- Ballast for a reach truck: at least 200 kg, as far toward the drive end as the battery bay allows. It also anchors the 70 kg battery.
- Datum: the corner of deck and bulkhead, on the centreline. Both are welded there; leave 10 mm for the seam.
- Between bulkhead and battery there are 68 mm. The side plates stand 880 mm apart.
- The bulkhead is 25 mm thick, with clearance holes for M16 × 45 screws from the far side: at ±150 mm, 68 up, and at ±200 mm, 546 up.
- The battery's strap lies level at 568 mm up. Its two M10 screws drop in at ±250 mm, 30 mm from the bulkhead.
- 200 a year. Lowered in by crane.

The space is a tall slot, so the ballast is one slab that nearly fills it: 860 × 556 × 60 mm. In steel that is 0.0287 m³ × 7,850 = 225 kg. Cast iron would be lighter in the same slot and need a pattern. Flame-cut S235 needs neither pattern nor mould.

It leaves 10 mm at each side and 8 toward the battery for lowering it in. Its lower edge stays 12 mm above the deck, clear of the weld, and its top is level with the battery's strap.

Four M16 threads in the back take the bulkhead's screws. They are 26 mm deep, and a 45 mm screw through 25 mm of plate uses 20 of them. Two M10 threads, 20 deep, stand in the top edge at mid-thickness, which is the 30 mm the strap asks for. The cut edges stay as they are, apart from 8 mm corners.

CAD program (FreeCAD, mm):

```python
"""Wall counterweight.

Origin: on the deck, under the middle of the face toward the battery, 60 mm ahead of the bulkhead. y runs up, z toward the bulkhead.
"""

import FreeCAD as App
import Part
from FreeCAD import Vector

PITCH = {3: 0.5, 4: 0.7, 5: 0.8, 6: 1, 8: 1.25, 10: 1.5, 12: 1.75, 16: 2}
LEG_TOP = 262
BATTERY = (209, 800, 368)
FLOOR_WEIGHT_T = 100
WALL_WEIGHT_T = 60
WEIGHT_W = 860
FLOOR_WEIGHTS = 2
BATTERY_Z = LEG_TOP + FLOOR_WEIGHTS * FLOOR_WEIGHT_T
BATTERY_TOP = BATTERY_Z + BATTERY[2]
BATTERY_SCREWS_Y = (-250, 250)
WALL_WEIGHT_SCREWS = [(-150, 330), (150, 330), (-200, 808), (200, 808)]


def drilled(shape, places, d, depth, into=(0, 0, -1)):
    return shape.cut([Part.makeCylinder(d / 2, depth, Vector(*p), Vector(*into)) for p in places])


def tapped(shape, places, d, depth, into=(0, 0, -1)):
    """Blind threads, with the core hole two pitches deeper."""
    shape = drilled(shape, places, d, depth, into)
    return drilled(shape, places, round(d - PITCH[d] + 0.001, 1), depth + 2 * PITCH[d], into)


piece = Part.makeBox(WEIGHT_W, BATTERY_TOP - LEG_TOP - 12, WALL_WEIGHT_T, Vector(-WEIGHT_W / 2, 12, 0))
piece = piece.makeFillet(8, [e for e in piece.Edges if e.BoundBox.ZLength > WALL_WEIGHT_T / 2])
piece = tapped(piece, [(y, z - LEG_TOP, WALL_WEIGHT_T) for y, z in WALL_WEIGHT_SCREWS], 16, 26)
piece = tapped(piece, [(y, BATTERY_TOP - LEG_TOP, WALL_WEIGHT_T / 2) for y in BATTERY_SCREWS_Y], 10, 20, (0, -1, 0))

result = piece
Part.show(result)
```
